This elbow joins a car's brake booster pipe (10 mm outside, 1 mm wall) to the spigot of a vacuum pump. It is pushed on by hand and must hold a 100 N pull. Depths are from its mouth.

The spigot is 12 mm across and ends at 14 mm. Near the mouth it has a bead, 13.8 mm across, that tapers away by 3.4 mm. A 12 × 2 mm O-ring seals on the spigot beyond 7.6 mm; a ring 16.4 mm across, from 3.6 to 7.6 mm, keeps it in and will be welded to your part.

A clip behind the mouth sends in two opposite spring arms, 7.8 mm wide, whose outer faces lie 12.6 mm from the axis. Their barbs, 5 mm wide, reach 13.6 mm and catch at 3.7 mm depth, with faces undercut by 15°. Fingers must reach the arms' heads to release them. Vacuum is 0.9 bar, air round it up to 100 °C. Yearly: 300,000.

Each barb needs something to hook over, so the collar carries a bridge on each side: 12 mm wide, 3.5 mm long, out to 14.5 mm radius. An eye 8.6 mm wide lets the arm through. The bridge's far face falls away by 15° to match the barb, so a pull draws the two together. Half of 100 N bends a bridge to about 34 MPa, even taken as a freely resting beam. Above the bridges the collar is cut away for the arms' heads and for fingers.

The socket steps down from the welded ring's seat to a 15.1 mm gland, which squeezes the O-ring by 22%, then to 12.2 mm to steady the spigot.

The tail leaves square at 23 mm depth. Three barbs, 10.6 mm over 9.6 mm roots, stretch the 8 mm pipe bore to grip it, up to a collar. Its own bore narrows from 7 to about 6.4 mm.

I mould it in PA6-GF30, parted in the plane of the elbow, with slides for socket, tail and collar.

The model, in CadQuery:

```python
"""Connector."""

from math import radians, sqrt, tan
import cadquery as cq


def slope(length, angle):
    return length * tan(radians(angle))


COLLAR_R = 10.5
COLLAR_L = 7
RIM_R = 12.5
RIM_L = 1.3
BODY_R = 9.5
BODY_L = 23.5
TAIL_Z, TAIL_R, TAIL_COLLAR_R, TAIL_START, TAIL_L, TAIL_BORE = 23, 6.2, 6.7, 10, 32, 7
BARB_D, BARB_ROOT, BARB_FIRST, BARB_PITCH, BARBS = 10.6, 9.6, 13, 6, 3
PAD_W, PAD_R, TOOTH_X, TOOTH_W, KEY_X, KEY_Z = 6.5, 12.2, 7.5, 2, 1.3, 3
BRIDGE_R, BRIDGE_W, BRIDGE_L, EYE_IN, EYE_OUT, EYE_W = 14.5, 12, 3.5, 9.6, 12.7, 8.6  # each hook comes up through an eye under a bridge
UNDERCUT = 15  # of barb and bridge: a pull on the hose draws each hook further on
BUSH_D = 16.4
BUSH_Z = 3.6
BUSH_L = 4
SEAL_BORE = 15.1
SEAL_END = 10.4
SOCKET_D = 12.2
SOCKET_END = 18.5


def turned(*profile):
    """A solid of revolution about z from (r, z) corners."""
    return cq.Workplane("XZ").polyline(profile).close().revolve(360, (0, 0, 0), (0, 1, 0))


def along_y(solid, z):
    """A branch of an elbow: its z axis runs along -y, at height z."""
    return solid.rotate((0, 0, 0), (1, 0, 0), 90).translate((0, 0, z))


def barbs():
    """The tail's outline from its collar to its end."""
    root, crest = BARB_ROOT / 2, BARB_D / 2
    outline = [(root, TAIL_START + 0.3)]
    for y in (BARB_FIRST + k * BARB_PITCH for k in range(BARBS)):
        outline += [(root, y - 0.3), (crest, y), (root, y + 4.5)]
    return outline + [(root - 0.5, TAIL_L)]


def connector_cores():
    seat = BUSH_Z + BUSH_L
    socket = turned((0, 0), (BUSH_D / 2 + slope(seat, 0.6), 0), (BUSH_D / 2, seat), (SEAL_BORE / 2, seat), (SEAL_BORE / 2, SEAL_END), (SOCKET_D / 2 + 0.06, SEAL_END),
                    (SOCKET_D / 2, SOCKET_END), (4.3, SOCKET_END + 2.5), (4.1, TAIL_Z + 1.5), (2.1, TAIL_Z + 3.7), (0, TAIL_Z + 4))
    bore = turned((0, 1), (TAIL_BORE / 2 - slope(TAIL_L - 1, 0.6), 1), (TAIL_BORE / 2, TAIL_L), (0, TAIL_L))
    return socket, along_y(bore, TAIL_Z)


def connector_eyes():
    middle = (EYE_IN + EYE_OUT) / 2
    return (
        cq.Workplane("XY")
        .pushPoints([(middle, 0), (-middle, 0)])
        .rect(EYE_OUT - EYE_IN, EYE_W)
        .extrude(BRIDGE_L, taper=0.6)
    )


connector = turned((0, 0), (RIM_R, 0), (RIM_R, RIM_L), (COLLAR_R, RIM_L + 0.1), (COLLAR_R, COLLAR_L), (BODY_R, COLLAR_L + 0.05), (BODY_R - 0.5, BODY_L - 2.5), (BODY_R - 1.3, BODY_L - 2.2),
                   (BODY_R - 1.3, BODY_L), (TAIL_R, BODY_L + 0.3), (TAIL_R, TAIL_Z + TAIL_R), (0, TAIL_Z + TAIL_R))
connector = connector.edges(">Z").fillet(TAIL_R - 1.2)
tail = turned((0, 0), (TAIL_R - 0.4, 0), (TAIL_R - 0.4, TAIL_START - 2), (TAIL_COLLAR_R, TAIL_START - 1.7), (TAIL_COLLAR_R, TAIL_START), *barbs(), (0, TAIL_L))
connector = connector.union(along_y(tail, TAIL_Z))

# Castellated collar: a pad on top with two key slots, and a tooth to each side of it; a plain pad below
tooth_x, tooth_y = TOOTH_X + TOOTH_W / 2, (EYE_W + RIM_R) / 2
pads = (
    cq.Workplane("XY")
    .rect(PAD_W, 2 * RIM_R)
    .pushPoints([(tooth_x, tooth_y), (-tooth_x, tooth_y)])
    .rect(TOOTH_W, RIM_R)
    .extrude(COLLAR_L - 0.3)
    .intersect(cq.Workplane("XY").circle(PAD_R).extrude(COLLAR_L - 0.3))
)
keys = (
    cq.Workplane("XY", origin=(0, 0, KEY_Z))
    .pushPoints([(KEY_X, PAD_R), (-KEY_X, PAD_R)])
    .box(1.1, 2.6, 3)
)
connector = connector.union(pads).cut(keys)

# A bridge on each side, with the eye for a hook and room for its head
bridge_x = sqrt(BRIDGE_R**2 - (BRIDGE_W / 2) ** 2)
bridges = (
    cq.Workplane("XY")
    .moveTo(bridge_x, -BRIDGE_W / 2)
    .threePointArc((BRIDGE_R, 0), (bridge_x, BRIDGE_W / 2))
    .lineTo(-bridge_x, BRIDGE_W / 2)
    .threePointArc((-BRIDGE_R, 0), (-bridge_x, -BRIDGE_W / 2))
    .close()
    .extrude(BRIDGE_L)
    .edges("|Z")
    .fillet(1)
)
# under the barb, the bridge falls away outward from its crest
out, top = BRIDGE_R + 1, BRIDGE_L + COLLAR_L
room = (
    cq.Workplane("XZ")
    .polyline([(EYE_IN, BRIDGE_L), (EYE_OUT, BRIDGE_L), (out, BRIDGE_L - slope(out - EYE_OUT, UNDERCUT)), (out, top), (EYE_IN, top)])
    .close()
    .extrude(EYE_W / 2, both=True)
)
connector = connector.union(bridges).cut(room).cut(room.mirror("YZ"))

connector = connector.cut(connector_eyes())
for core in connector_cores():
    connector = connector.cut(core)

result = connector
```
